The front case of a small planetary reducer bolts to a machine frame and carries the output shaft's two bearings. 1,500 a year. Stations run backwards from the mounting face.

- Frame: 60 mm square flange, four M4 screws on a 52 mm square, 47 mm locating bore.
- Front bearing 20 × 37 × 9, from 0.3 to 9.3 mm; rear bearing 20 × 32 × 7, from 10.9 to 17.9 mm. They are preloaded back to back, so their outer rings press towards each other. The front inner ring is 26 mm across.
- A 34 mm carrier turns behind 18.2 mm.
- Ring gear: 50 mm across, front face at 19 mm, with a 37.5 mm H7 register 2.65 mm deep. It has four M2 threads on a 44.5 mm circle, and two 2.5 mm pin holes opposite each other on a 45 mm circle, midway between threads.
- The ring passes on 30 N·m; belt pull loads the bearings with 640 and 290 N.
- The joint must hold grease. The case may warm by 40 K.

The two outer rings push towards each other, so a 1.6 mm rib between the seats takes the preload. Its 29.5 mm bore clears the 26 mm inner ring. Undercuts let the grinding wheel run out at the rib.

The material is C45. Aluminium would grow 0.016 mm more than a 37 mm bearing over 40 K and loosen it; the front seat has only 0.005 mm of press. The piece is turned from bar, milled square, ground on its seats and blackened.

A 37.48 mm spigot, 2.5 mm long, centres the ring. Two spring pins take the torque: 30 N·m / (2 × 22.5 mm) = 667 N each. Their holes leave 1.25 mm of wall outside them. Four M2 screws pass through from the front, and their counterbores sink the heads below the mounting face.

A groove 0.78 mm deep in the rear face squeezes a 1 mm O-ring by 22%. Behind the bearings a 35 mm bore gives the carrier 0.5 mm all round.

The part in build123d (millimetres):

```python
"""Output housing. The mounting face is z = 0 and the frame lies toward +z, so a station of 19 mm is z = -19."""

from math import cos, radians, sin, tan
from typing import NamedTuple
from build123d import *

FLANGE, FLANGE_T, CORNER = 60, 7.5, 2.3
MOUNT_PITCH, MOUNT_HOLE = 52, 4.5  # ISO 273 clearance for M4
PILOT_D, PILOT_H, MOUTH_D = 47, 1.5, 38
BODY_D, SEAM = 50, 0.25
HOUSING_L = 19
SCREW_CIRCLE, SCREW_ANGLE = 44.5, 22.5
SCREW_ANGLES = [SCREW_ANGLE + 90 * k for k in range(4)]
LEAD = 0.3


class Screw(NamedTuple):
    d: float
    length: float
    head: float
    key: float
    hole: float
    seat: float


class Bearing(NamedTuple):
    bore: float
    outside: float
    width: float
    inner: float  # outside of the inner ring
    outer: float  # bore of the outer ring


FRONT_SCREW, FRONT_SINK = Screw(d=2, length=20, head=3.8, key=1.5, hole=2.4, seat=4.3), 2.3
DOWEL_D = 2.5
DOWEL_CIRCLE, DOWEL_DEPTH = 45, 4.5  # drilled H12; the two pins take the ring's torque, 667 N each
FRONT_DOWELS = [a + 45 for a in SCREW_ANGLES[::2]]
FRONT_REGISTER_D = 37.5
SPIGOT_PLAY = 0.02
SPIGOT_L = 2.5
FACE_GLAND_D = 37.7
FACE_GLAND_W = 1.6
FACE_GLAND_H = 0.78
BEARING_PRESS = 0.005
RELIEF_W, RELIEF = 1.1, 0.4  # grinding undercuts
DRILL_POINT = 140
FRONT_BEARING, BEARING_SUNK = Bearing(20, 37, 9, 26, 32), 0.3
REAR_BEARING = Bearing(20, 32, 7, 23.8, 28.6)  # 6804-2RS; its contact seals keep the grease in
RIB_T, RIB_D, CARRIER_ROOM_D = 1.6, 29.5, 35
Z_RIB = -BEARING_SUNK - FRONT_BEARING.width
Z_REAR_BEARING = Z_RIB - RIB_T - REAR_BEARING.width
FRONT_SPIGOT_D = FRONT_REGISTER_D - SPIGOT_PLAY
FRONT_SEAT_D = FRONT_BEARING.outside - BEARING_PRESS


def polar(radius, angle):
    return radius * cos(radians(angle)), radius * sin(radians(angle))


def section(*corners):
    """Half section of a turned piece, from corners (diameter, z) or (diameter, z, chamfer)."""
    with BuildSketch(Plane.XZ) as sketch:
        Polygon(*[(d / 2, z) for d, z, *_ in corners], align=None)
        for d, z, *cut in corners:
            if cut:
                chamfer(sketch.vertices().sort_by_distance((d / 2, z))[0], cut[0])
    return sketch.sketch


def square(side, z):
    """A square flange with its corners cut."""
    with BuildSketch(Plane.XY.offset(z)) as sketch:
        Rectangle(side, side)
        chamfer(sketch.vertices(), CORNER)
    return sketch.sketch


def point_h(d):
    return d / 2 / tan(radians(DRILL_POINT / 2))


def dowel_hole():
    """A drilled blind hole for a spring pin, with its lead-in, mouth at z = 0."""
    with BuildPart() as hole:
        revolve(section((0, 0), (DOWEL_D + 2 * LEAD, 0), (DOWEL_D, -LEAD), (DOWEL_D, -DOWEL_DEPTH), (0, -DOWEL_DEPTH - point_h(DOWEL_D))), Axis.Z)
    return hole.part


def on_face(z, radius, angles, rear=False):
    """Places on a circle in the face at z; on a rear face they look toward -z."""
    return [Pos(*polar(radius, a), z) * Rot(180 * rear, 0, 0) for a in angles]


front, rear, end = FRONT_SEAT_D, REAR_BEARING.outside, -HOUSING_L - SPIGOT_L
rib_rear = Z_RIB - RIB_T
with BuildPart() as housing:
    extrude(square(FLANGE, 0), -FLANGE_T)
    revolve(section((0, PILOT_H), (PILOT_D, PILOT_H, LEAD), (PILOT_D, 0), (BODY_D, 0), (BODY_D, -HOUSING_L, SEAM), (FRONT_SPIGOT_D, -HOUSING_L),
                    (FRONT_SPIGOT_D, end, LEAD), (0, end)), Axis.Z)
    with BuildSketch(Plane.XY.offset(-HOUSING_L)):  # O-ring gland
        Circle(FACE_GLAND_D / 2 + FACE_GLAND_W)
        Circle(FACE_GLAND_D / 2, mode=Mode.SUBTRACT)
    extrude(amount=FACE_GLAND_H, mode=Mode.SUBTRACT)
    # Bearing seats on both sides of a rib
    revolve(section((0, PILOT_H), (MOUTH_D, PILOT_H), (MOUTH_D, -BEARING_SUNK), (front, -BEARING_SUNK, LEAD),
                    (front, Z_RIB + RELIEF_W), (front + RELIEF, Z_RIB + RELIEF_W), (front + RELIEF, Z_RIB), (RIB_D, Z_RIB),
                    (RIB_D, rib_rear), (rear + RELIEF, rib_rear), (rear + RELIEF, rib_rear - RELIEF_W), (rear, rib_rear - RELIEF_W),
                    (rear, Z_REAR_BEARING, LEAD), (CARRIER_ROOM_D, Z_REAR_BEARING), (CARRIER_ROOM_D, end), (0, end)), Axis.Z, mode=Mode.SUBTRACT)
    with GridLocations(MOUNT_PITCH, MOUNT_PITCH, 2, 2):
        Hole(MOUNT_HOLE / 2)
    with Locations(on_face(PILOT_H, SCREW_CIRCLE / 2, SCREW_ANGLES)):
        CounterBoreHole(FRONT_SCREW.hole / 2, FRONT_SCREW.seat / 2, PILOT_H + FRONT_SINK)
    with Locations(on_face(-HOUSING_L, DOWEL_CIRCLE / 2, FRONT_DOWELS, rear=True)):
        add(dowel_hole(), mode=Mode.SUBTRACT)

result = housing.part
```
